Hollow motor shaft for a wrist joint, 3,030 rpm, 0.48 N m peak. Positions in mm from its front end:

- 0 to 7.5: reducer's wave generator, bore 16, flat 7.5 from the axis
- 23.5 to 26.5: lip seal for 17
- 28.5 to 33.5 and 66.9 to 71.9: ball bearings 17 × 26 × 5, inner-ring shoulder up to 19.9; the rear one is held by a 1.2 snap ring, the front one loaded with 60 N
- 38 to 56: magnet ring, bore 20, bonded
- 78 to 90.1: brake hub, bore 16, same flat, slid on by hand
- 90.1 to 93.6: code ring, bore 15

Inside runs a slow tube of 8. Its seal, 12 × 3, sits at the front, and its bearing, 12 × 3.5, at 85.6. Grease is present. 600 a year.

Every neighbour sits on one axis, so this is a turned part. C45 lets me harden the seal's track and grind the seats.

The diameters step down from a 23 mm collar, which locates the magnets, so each neighbour but the rear bearing slides over smaller seats. From 7.5 to 28 the shaft is 16.98: at the bearing seat's 17.01, the front bearing would be pressed along 21 mm, over the seal's track, and could score it. At 16.98 it slides there, and the seal for 17 still fits. The rear bearing is pressed over 6 mm of its own diameter before its seat, where no seal runs. The front seat is 16.015, a light press for the wave generator; its flat takes the torque. Both bearing seats are 17.01. The brake's seat is 15.98, so its hub goes on by hand. The bearing shoulders are 19.5, clear of the outer rings. A groove to 16.2 takes the snap ring.

The bore is 10, which leaves 1 mm round the slow tube, with pockets of 12 for its seal and 11.99 for its bearing. The thinnest wall in the torque's path is about 1.5 mm, under the flats. As a tube of 15 × 12 it sees about 1.2 MPa at 0.48 N m, so fits, not strength, set the sizes.

The model, in FreeCAD:

```python
"""Small rotor shaft. Its front end lies at z = -48, and z points to its rear."""

import FreeCAD as App
import Part
from FreeCAD import Vector

HUB_PRESS = 0.015  # H6/n5, ground, for the wave generator; its flat carries the torque
HUB_PLAY = 0.02  # H7/g6, ground: the brake's hub slides on by hand
BEARING_FIT = 0.01  # tight on a ball bearing's fast ring, free on the wire tube
BEARING_SLIDE = 0.02  # off the front bearing's bore, which slides over the seal's track
WRIST_OFFSET = 102.5
RECESS = 5  # depth of the socket
FLANGE_T = 7.5
BRAKE_FLANGE_T = 3
SHAFT_FLAT = 0.5  # drives the wave generator and the brake's hub
ENCODER_GAP, ENCODER_T = 1.4, 3.5  # from the board, which leaves 0.5 over the reader
RING_PLAY = 0.04  # in a code ring's bore
PLATE_SPIGOT = 3
WAVE_WASHER_T = 1
BEARING_NIP = 0.1  # the rear bearing stands so far out of its plate
SNAP_T = 1.2
SNAP_GROOVE = 1.3
SNAP_DEEP = 0.4


class Module:
    """Sizes of a joint module. Origin where its axis meets the port's; z toward the cap, x out of the port."""

    def __init__(self, **sizes):
        self.mate = sizes["mate"]
        self.race, self.race_w, self.hat_t = sizes["race"], sizes["race_w"], sizes["hat_t"]
        self.seal, self.bearing, self.inner_ring_d, self.plate, self.plate_t = sizes["seal"], sizes["bearing"], sizes["inner_ring_d"], sizes["plate"], sizes["plate_t"]
        self.spacer, self.code_face, self.cam_bore, self.spline_w, self.shaft_bore = sizes["spacer"], sizes["code_face"], sizes["cam_bore"], sizes["spline_w"], sizes["shaft_bore"]
        self.tube_bearing, self.tube_seal, self.rotor_bore, self.stack = sizes["tube_bearing"], sizes["tube_seal"], sizes["rotor_bore"], sizes["stack"]
        self.face = -self.mate - RECESS  # outer face of the output flange
        self.back = self.face + FLANGE_T
        self.hat = self.race + self.race_w
        self.carrier = self.hat + self.hat_t
        self.washer = self.carrier + self.seal[1] + 1
        self.front_bearing = self.washer + WAVE_WASHER_T
        self.land = self.front_bearing + self.bearing[2]  # the shaft's front shoulder
        self.rear_bearing = self.plate - PLATE_SPIGOT - BEARING_NIP
        self.snap_ring = self.rear_bearing + self.bearing[2]
        self.groove, self.groove_d = (self.snap_ring + SNAP_T - SNAP_GROOVE, self.snap_ring + SNAP_T), self.bearing[0] - 2 * SNAP_DEEP
        self.brake = self.plate + self.plate_t
        self.board = self.brake + BRAKE_FLANGE_T + self.spacer
        self.encoder = self.board - ENCODER_GAP - self.code_face - ENCODER_T
        self.code_rings = {"motor": (self.cam_bore - 2 * SHAFT_FLAT, self.encoder)}  # bore, z
        self.cam = (self.back + 1.5, self.back + self.spline_w)  # from and to, as for the brake's hub
        self.hub = (self.brake + 1, self.encoder)
        self.journal_d, self.seat_d = self.bearing[0] + BEARING_FIT, self.cam_bore + HUB_PRESS
        self.hub_seat_d = self.cam_bore - HUB_PLAY
        self.tube_seat = self.encoder - 1 - self.tube_bearing[2]  # the wire tube's bearing lies clear of the code ring's set screw


SMALL = Module(
    mate=WRIST_OFFSET - 50.5,
    spline_w=9,  # size 14 strain wave unit
    race=-41, race_w=14, hat_t=2.5, cam_bore=16,
    stack=(-10, 8), rotor_bore=20,
    bearing=(17, 26, 5), inner_ring_d=19.9, seal=(23, 3), shaft_bore=10,
    tube_bearing=(8, 12, 3.5), tube_seal=(12, 3),
    plate=22, plate_t=7, spacer=15, code_face=0)


def outline(*corners):
    """A polygon in the XZ plane. A third number chamfers that corner."""
    points = []
    for i, (x, z, *size) in enumerate(corners):
        corner = Vector(x, 0, z)
        if size:
            for near in (corners[i - 1], corners[(i + 1) % len(corners)]):
                side = Vector(near[0], 0, near[1]) - corner
                points.append(corner + side * (size[0] / side.Length))
        else:
            points.append(corner)
    return Part.Face(Part.makePolygon(points + points[:1]))


def turned(*steps):
    """Half section of a round piece, from (diameter, z) corners."""
    return outline(*[(d / 2, *rest) for d, *rest in steps])


m = SMALL
stock = 0

journal, seat, hub, end = m.journal_d + stock, m.seat_d + stock, m.hub_seat_d + stock, m.encoder + ENCODER_T
land, core, tail = m.inner_ring_d - 0.4, m.rotor_bore - 0.04, m.code_rings["motor"][0] - RING_PLAY
nest, sealed = m.tube_bearing[1] - BEARING_FIT, m.cam[0] + m.tube_seal[1]
track, track_end = m.bearing[0] - BEARING_SLIDE + stock, m.front_bearing - 0.5

section = turned((m.shaft_bore, sealed), (m.tube_seal[0], sealed), (m.tube_seal[0], m.cam[0], 0.3),
                 (seat, m.cam[0], 0.3 + stock / 2), (seat, m.cam[1]), (track, m.cam[1], 0.25), (track, track_end), (journal, track_end), (journal, m.land),
                 (land, m.land), (land, m.stack[0] - 3), (m.rotor_bore + 3, m.stack[0] - 3), (m.rotor_bore + 3, m.stack[0]), (core, m.stack[0]),
                 (core, m.stack[1] + 1), (land, m.stack[1] + 3), (land, m.rear_bearing), (journal, m.rear_bearing),
                 (journal, m.groove[0]), (m.groove_d, m.groove[0]), (m.groove_d, m.groove[1]), (journal, m.groove[1]), (journal, m.hub[0], 0.25),
                 (hub, m.hub[0]), (hub, m.hub[1], 0.3 + stock / 2), (tail, m.hub[1]), (tail, end, 0.3),
                 (nest, end, 0.3), (nest, m.tube_seat), (m.shaft_bore, m.tube_seat))
part = section.revolve(Vector(0, 0, 0), Vector(0, 0, 1), 360)
for (start, stop), play in ((m.cam, 0), (m.hub, HUB_PLAY)):
    part = part.cut(Part.makeBox(1, m.cam_bore, stop - start, Vector(m.cam_bore / 2 - SHAFT_FLAT - play, -m.cam_bore / 2, start)))

result = part
Part.show(result)
```
